The paint cup of a spray gun is closed by a push-in lid: a metal shell with a sealing insert. Your part is the insert, 30,000 a year.

Heights are from the cup's rim. The cup's bore is 77.2 mm from 9 mm below the rim downwards, and wider above. The shell is 81.4 mm inside; its edge is rolled in under the insert to a 78.4 mm opening, with the top of that edge at 0.25 mm. The shell has a vent in its centre.

The insert must seal in the bore and hold the lid there by friction, yet come out with a hand's twist and pull. If the gun is tipped over briefly, 0.5 kg of paint rests on it. Air must pass in as paint leaves, up to about 0.2 l/min, while splashes are caught. Paint and thinner vapour reach it, and it is wiped at each filling.

The seal has to stretch into a drawn cup that is never quite round, so I mould it in LDPE with a 1 mm skirt.

The skirt hangs 13 mm below the rim. It is 77.7 mm across, 0.5 mm tight in the bore, and bears over nearly 3 mm of height. Its lower edge tapers in by 0.9 mm as a lead-in. Inside and outside have slight draft for the mould.

A flange 81.4 mm wide, up to 5 mm high, fills the shell above its rolled edge and is trapped there. The 1 mm floor across the skirt, 2 mm above the rim, is the splash baffle. Its 1.2 mm hole is 30 mm off centre, away from the shell's vent. At 0.2 l/min air passes it at about 3 m/s, with negligible suction. The floor's corners have 0.25 mm fillets.

The holding force, and how far strong thinner swells the plastic, need testing on samples.

The part in FreeCAD (millimetres):

```python
"""Lid plug."""

import math

import FreeCAD as App
import Part
from FreeCAD import Vector

CUP_WALL = 0.9
CUP_R = 39.5
BAND_R = 41.5
LID_WALL = 0.8
LID_MOUTH = 78.4
LID = [(0, 10.5, 0), (21, 10.5, 100), (BAND_R, 6.3, 3.5), (BAND_R, -0.55, 2.5)]  # its rolled bead lies on the cup's rim
PLUG_WALL, PLUG_GRIP, PLUG_DEPTH, PLUG_FLOOR, PLUG_TOP = 1, 0.5, 13, 2, 5
PLUG_D = 2 * (CUP_R - CUP_WALL) + PLUG_GRIP
BAFFLE_VENT, BAFFLE_VENT_R = 1.2, 30  # offset from the lid's vent, so that a splash is caught between them


def revolved(points):
    """A solid of revolution about z through (diameter, z)."""
    outline = [(0, points[0][1]), *((d / 2, z) for d, z in points), (0, points[-1][1])]
    wire = Part.makePolygon([Vector(x, 0, z) for x, z in outline + outline[:1]])
    return Part.Face(wire).revolve(Vector(0, 0, 0), Vector(0, 0, 1), 360)


# The lid's inside, from its rim up to the plug's top
_, (crown_r, crown_z, _), (_, shoulder_z, shoulder_radius), (_, rim_z, rim_radius) = LID
slope = math.atan2(crown_z - shoulder_z, BAND_R - crown_r)
arc_z = shoulder_z - shoulder_radius * math.tan((math.pi / 2 - slope) / 2)
inside_r = BAND_R - LID_WALL
inside_z = rim_z + LID_WALL
rim_arc = rim_radius - LID_WALL
shoulder_arc = shoulder_radius - LID_WALL
top_angle = math.asin((PLUG_TOP - arc_z) / shoulder_arc)
top_r = BAND_R - shoulder_radius + shoulder_arc * math.cos(top_angle)

bore = PLUG_D - 2 * PLUG_WALL
p1 = Vector(0, 0, inside_z)
p2 = Vector(BAND_R - rim_radius, 0, inside_z)
rim_mid = Vector(
    BAND_R - rim_radius + rim_arc * math.cos(math.pi / 4),
    0,
    rim_z + rim_radius - rim_arc * math.sin(math.pi / 4),
)
p3 = Vector(inside_r, 0, rim_z + rim_radius)
p4 = Vector(inside_r, 0, arc_z)
shoulder_mid = Vector(
    BAND_R - shoulder_radius + shoulder_arc * math.cos(top_angle / 2),
    0,
    arc_z + shoulder_arc * math.sin(top_angle / 2),
)
p5 = Vector(top_r, 0, PLUG_TOP)
p6 = Vector(0, 0, PLUG_TOP)
profile = Part.Wire([
    Part.LineSegment(p1, p2).toShape(),
    Part.Arc(p2, rim_mid, p3).toShape(),
    Part.LineSegment(p3, p4).toShape(),
    Part.Arc(p4, shoulder_mid, p5).toShape(),
    Part.LineSegment(p5, p6).toShape(),
    Part.LineSegment(p6, p1).toShape(),
])
plug = Part.Face(profile).revolve(Vector(0, 0, 0), Vector(0, 0, 1), 360)
plug = plug.fuse(revolved([(PLUG_D - 0.9, -PLUG_DEPTH), (PLUG_D, 1.3 - PLUG_DEPTH), (PLUG_D + 0.4, PLUG_FLOOR)]))
plug = plug.cut(revolved([(bore + 0.2, -PLUG_DEPTH), (bore - 0.2, PLUG_FLOOR)]))
plug = plug.cut(revolved([(LID_MOUTH, PLUG_FLOOR + PLUG_WALL), (LID_MOUTH + 0.4, PLUG_TOP)]))
plug = plug.removeSplitter()
edges = [
    e
    for e in plug.Edges
    if isinstance(e.Curve, Part.Circle)
    and 0 <= e.Curve.Center.z <= PLUG_TOP - 1
    and bore - 1 < 2 * e.Curve.Radius < LID_MOUTH + 0.1
]
plug = plug.makeFillet(PLUG_WALL / 4, edges)
vent = Part.makeCylinder(
    BAFFLE_VENT / 2,
    3 * PLUG_WALL,
    Vector(BAFFLE_VENT_R, 0, PLUG_FLOOR - 1.5 * PLUG_WALL),
)

result = plug.cut(vent)
Part.show(result)
```
